Last gear of a robot vacuum's wheel drive. It turns the wheel's axle and carries it. Heights z are in mm from the gear case's outer face.
- Driven by a 12-tooth pinion, module 0.8, 20 degrees, profile shift +0.3, at a centre distance of 22.4 and from z 6.2 to 12.3. The ratio is 44 to 12.
- A wheel of radius 14.8 on the pinion's axis fills z 2.6 to 6.2.
- Two sintered bushes, bore 12, at z -1 to 2 and 12.5 to 15.5.
- Axle: hexagonal steel, 8 across flats, entering from the motor's side, where its 12 mm head stops at z 16.8. It must not tilt.
- Torque: 0.32 N m running, 0.9 N m peak, at 82 rpm. The road wheel hangs outside the first bush and loads it with up to 55 N.
- Grease for life.
- 100,000 a year.

The gear must last on one greasing, and its hub doubles as a shaft in the sintered bushes. Acetal slides well on them and moulds to gear accuracy.

It has 44 teeth with a shift of -0.3, which matches the pinion and keeps the standard centre distance. At the peak, 0.9 / 0.0176 = 51 N acts on a face 5 wide, about 36 MPa. The teeth start at z 6.8, just over the neighbouring wheel.

The hub runs from z -2.2 to 16.7, through both bushes, with 11.8 journals and shoulders 0.2 from the bush faces. The hexagonal bore is 0.08 tight over its middle 10 mm and opens only by its draft toward the ends, so the axle is held along nearly the whole hub and can't rock. A flared mouth starts the pressing. A recess leaves a 2.2 web, so hub and rim cool evenly and the teeth stay round.

The model, in build123d:

```python
"""Wheel gear. The axle is pressed through its whole hub, so that the wheel can't tilt in it."""

import math
from build123d import *

WALL = 2
DRAFT = 0.6
TIGHT = 0.08
PLAY = 0.2
STAGES = [(0.8, 44), (0.6, 48), (0.5, 44)]  # module and wheel teeth, from the output back to the motor
SHIFT, BACKLASH = 0.3, 0.2  # in modules
CASE_H = 12.5
JOURNAL_D = 12
HUB_Z = (-2.2, 16.7)
HEX_AF = 8


def polar(r, angle, at=(0, 0)):
    return at[0] + r * math.cos(math.radians(angle)), at[1] + r * math.sin(math.radians(angle))


def poly(points, r=0):
    with BuildSketch() as sketch:
        area = sum(a[0] * b[1] - a[1] * b[0] for a, b in zip(points, [*points[1:], points[0]]))
        Polygon(*(points if area > 0 else points[::-1]), align=None)
        if r:
            fillet(sketch.vertices(), r)
    return sketch.sketch


def disc(d, at=(0, 0)):
    with BuildSketch() as sketch:
        with Locations(at):
            Circle(d / 2)
    return sketch.sketch


def hexagon(af):
    return poly([polar(af / math.sqrt(3), 60 * k) for k in range(6)])


def spur(module, teeth, shift):
    """Involute teeth of 20 degrees, one of them along +x."""
    pitch, angle = module * teeth / 2, math.radians(20)
    base, tip, root = pitch * math.cos(angle), pitch + module * (1 + shift), pitch - module * (1.25 - shift)
    thick = module * (math.pi / 2 + 2 * shift * math.tan(angle) - BACKLASH / 2)

    def half(r):
        a = math.acos(min(base / r, 1))
        return math.degrees(thick / (2 * pitch) + math.tan(angle) - angle - math.tan(a) + a)

    start = max(base, root)
    radii = [start, (start + tip) / 2, tip]
    edges = []
    for k in range(teeth):
        at = 360 * k / teeth
        up, down = [[polar(r, at + side * half(r)) for r in radii[::-side]] for side in (-1, 1)]
        edges += [Edge.make_three_point_arc(*up), Edge.make_line(up[2], down[0]), Edge.make_three_point_arc(*down)]
        gap = [down[2], polar(start, at + 360 / teeth - half(start))]
        if root < start:
            gap[1:1] = [polar(root, at + half(start)), polar(root, at + 360 / teeth - half(start))]
        edges += [Edge.make_line(a, b) for a, b in zip(gap, gap[1:])]
    return Face(Wire(edges))


def prism(sketch, z0, z1, draft=DRAFT):
    """The sketch, at its full size at z0, drawn to z1 with draft."""
    solids = []
    for face in sketch.faces():
        solid = Solid.extrude(face.moved(Location((0, 0, z0))), (0, 0, z1 - z0))
        if draft:
            sides = [f for f in solid.faces() if abs(f.normal_at().Z) < 0.5]
            solid = solid.draft(sides, Plane((0, 0, z0), z_dir=(0, 0, z1 - z0)), draft)
        solids.append(solid)
    return solids[0] if len(solids) == 1 else Part(Compound(solids).wrapped)


def pad(sketch, z0, z1, draft=DRAFT):
    add(prism(sketch, z0, z1, draft))


def pocket(sketch, z0, z1, draft=DRAFT):
    add(prism(sketch, z0, z1, draft), mode=Mode.SUBTRACT)


def rod(d, a, b, draft=0):
    """A round pin from a to b."""
    way = Vector(b) - Vector(a)
    if draft:
        return Solid.make_cone(d / 2, d / 2 - way.length * math.tan(math.radians(draft)), way.length, Plane(a, z_dir=way))
    return Solid.make_cylinder(d / 2, way.length, Plane(a, z_dir=way))


def boss(d, z0, z1, *places, draft=DRAFT):
    add([rod(d, (x, y, z0), (x, y, z1), draft) for x, y in places or [(0, 0)]])


def output_hub():
    """Runs in the two bushes."""
    boss(14, 6.8, WALL + 0.2)
    boss(14, 11.8, CASE_H - 0.2, draft=0)
    boss(JOURNAL_D - PLAY, *HUB_Z, draft=0)


def output_wheel():
    pad(spur(*STAGES[0], -SHIFT), 6.8, 11.8, 0)
    pocket(disc(28.6) - disc(14), 11.8, 9, 3)
    output_hub()


GEAR_SEAT = (2.2, 12.2)

with BuildPart() as gear:
    output_wheel()
    pocket(hexagon(HEX_AF - TIGHT), *GEAR_SEAT, 0)
    for start, end in zip(GEAR_SEAT, HUB_Z):
        pocket(hexagon(HEX_AF - TIGHT), start, end, -DRAFT)
    pocket(hexagon(HEX_AF + 0.4), HUB_Z[1], HUB_Z[1] - 0.6, 25)

result = gear.part
```
